This is the lowest floor of an open indoor robot that must stay within 600 mm; five are needed a year. From its centre (mm, y forward), wheels 154 across turn about y=0 and rise through it, their bodies from |x|=186 to 243; each pushes up with 160 N at |x|=213 through a clamp 42 long and 60 wide, centred at (±159,0), with M6 bolts 20 x 44 apart. It also takes M6 post screws at (±170,0) and (0,-197); a 16 mm sliding rod at (0,197), its housing held by four M4 screws at 45° on a 46 circle; a caster's four M4 screws, 44 square about (0,-197); M4 driver screws at (135.5,-25.5), (-23.5,-25.5) and diametrically opposite; M3 battery-stop screws at (±110.3,-125±8) and (±64±8,-125±49.3); and 22 mm cable bushes at (118,34) and (-118,-34).

Almost everything here is an outline and holes, so I laser cut it from 6061-T6 sheet and tap the M3 and M4 holes in a jig. The program draws these 24 holes at their tapping sizes, 2.5 mm for M3 and 3.3 mm for M4, because the full 3 and 4 mm would leave the taps nothing to cut. A 500 mm disc stays well inside 600.

The thickness is 4 mm. That gives an M4 screw more than five turns of thread, so the small screws need no nuts underneath. It also carries the wheels: if only the clamp's 60 mm width worked, 160 N x 75 mm over 60 x 4² / 6 = 160 mm³ gives 75 MPa, against a yield of about 240.

Each wheel gets a notch 180 mm long, which leaves 13 mm before and behind the tyre. The notch's inner edge is at |x| = 180, 6 mm from the turning hub. Its inner corners have a 4 mm radius, and the outer tips are rounded to 12 mm because they stick out where hands lift the robot.

M6 holes are 6.6 mm, and the rod passes an 18 mm hole with 1 mm all round.

CAD program (CadQuery, mm):

```python
"""Base deck."""

from math import cos, radians, sin
import cadquery as cq

DECK_D = 500  # all cut edges are deburred by hand
BASE_T = 4
POST_R, WHEEL_POST_X = 197, 170
LOWER_POSTS = [(WHEEL_POST_X, 0), (-WHEEL_POST_X, 0), (0, -POST_R)]
STRUT_AT = (0, POST_R)  # the front caster's strut is the fourth lower post
NOTCH_X, NOTCH_L, NOTCH_R, NOTCH_TIP_R = 180, 180, 4, 12
CABLE_HOLE_D = 22
BASE_CABLE_HOLES = [(118, 34), (-118, -34)]
CLEARANCE = {3: 3.4, 4: 4.5, 5: 5.5, 6: 6.6}  # ISO 273 medium
TAP_DRILL = {3: 2.5, 4: 3.3}  # the holes are cut at these sizes, then tapped
CLAMP_L = 42
CLAMP_X = NOTCH_X - CLAMP_L / 2
CLAMP_BOLTS = [(x, y) for x in (-10, 10) for y in (-22, 22)]
CASTER_HOLE_PITCH = 44
CASTER_HOLES = [(x * CASTER_HOLE_PITCH / 2, y * CASTER_HOLE_PITCH / 2) for x in (-1, 1) for y in (-1, 1)]
CASTER_Y = -POST_R
ROD_HOLE_D = 18
STRUT_PCD = 46
STRUT_SCREWS = [(STRUT_PCD / 2 * cos(radians(a)), STRUT_PCD / 2 * sin(radians(a))) for a in (45, 135, 225, 315)]
BATTERY_L = 194
BATTERY_W = 72
BATTERY_Y = -125
BLOCK_X = 64
BLOCK_PLAY = 0.3
BLOCK_HOLES = [(-8, -13), (8, -13)]
BLOCKS = [cq.Location((x * (BATTERY_L / 2 + BLOCK_PLAY), BATTERY_Y, 0), (0, 0, 90 * x)) for x in (-1, 1)] + [
    cq.Location((x, BATTERY_Y + y * (BATTERY_W / 2 + BLOCK_PLAY), 0), (0, 0, 90 + 90 * y)) for x in (-BLOCK_X, BLOCK_X) for y in (-1, 1)]
DRIVER_L = 148
DRIVER_X = 56
DRIVER_Y = -44
EAR_L = 11
EAR_FROM = 8
DRIVER_W = 29
EAR_HOLES = [(x * (DRIVER_L + EAR_L) / 2, (EAR_FROM + DRIVER_W) / 2) for x in (-1, 1)]


def spots(place, points):
    """Where a unit's own points lie on its deck."""
    return [(place * cq.Location((x, y, 0))).toTuple()[0][:2] for x, y in points]


BOTH_SIDES = [cq.Location((0, 0, 0), (0, 0, 0)), cq.Location((0, 0, 0), (0, 0, 180))]
CLAMP_HOLES = [p for side in BOTH_SIDES for p in spots(side * cq.Location((CLAMP_X, 0, 0)), CLAMP_BOLTS)]
DRIVER_HOLES = [p for side in BOTH_SIDES for p in spots(side * cq.Location((DRIVER_X, DRIVER_Y, 0)), EAR_HOLES)]
BASE_TAPPED = {  # thread size: places
    4: spots(cq.Location((0, CASTER_Y, 0)), CASTER_HOLES) + spots(cq.Location((*STRUT_AT, 0)), STRUT_SCREWS) + DRIVER_HOLES,
    3: [p for block in BLOCKS for p in spots(block, BLOCK_HOLES)],
}
DECK_HOLES = {  # diameter: places
    CLEARANCE[6]: LOWER_POSTS + CLAMP_HOLES,
    ROD_HOLE_D: [STRUT_AT],
    CABLE_HOLE_D: BASE_CABLE_HOLES,
}

deck = (
    cq.Workplane("XY")
    .circle(DECK_D / 2)
    .extrude(BASE_T)
    .pushPoints([(x * (NOTCH_X + DECK_D / 2), 0) for x in (-1, 1)])
    .rect(DECK_D, NOTCH_L)
    .cutThruAll()
)
deck = deck.edges("|Z").filter(lambda e: abs(e.Center().x) > NOTCH_X + 1).fillet(NOTCH_TIP_R)
deck = deck.edges("|Z").filter(lambda e: abs(abs(e.Center().x) - NOTCH_X) < 0.1).fillet(NOTCH_R)

for d, places in [*DECK_HOLES.items(), *[(TAP_DRILL[size], spot) for size, spot in BASE_TAPPED.items()]]:
    deck = deck.faces(">Z").workplane(origin=(0, 0, BASE_T)).pushPoints(places).hole(d)

result = deck
```
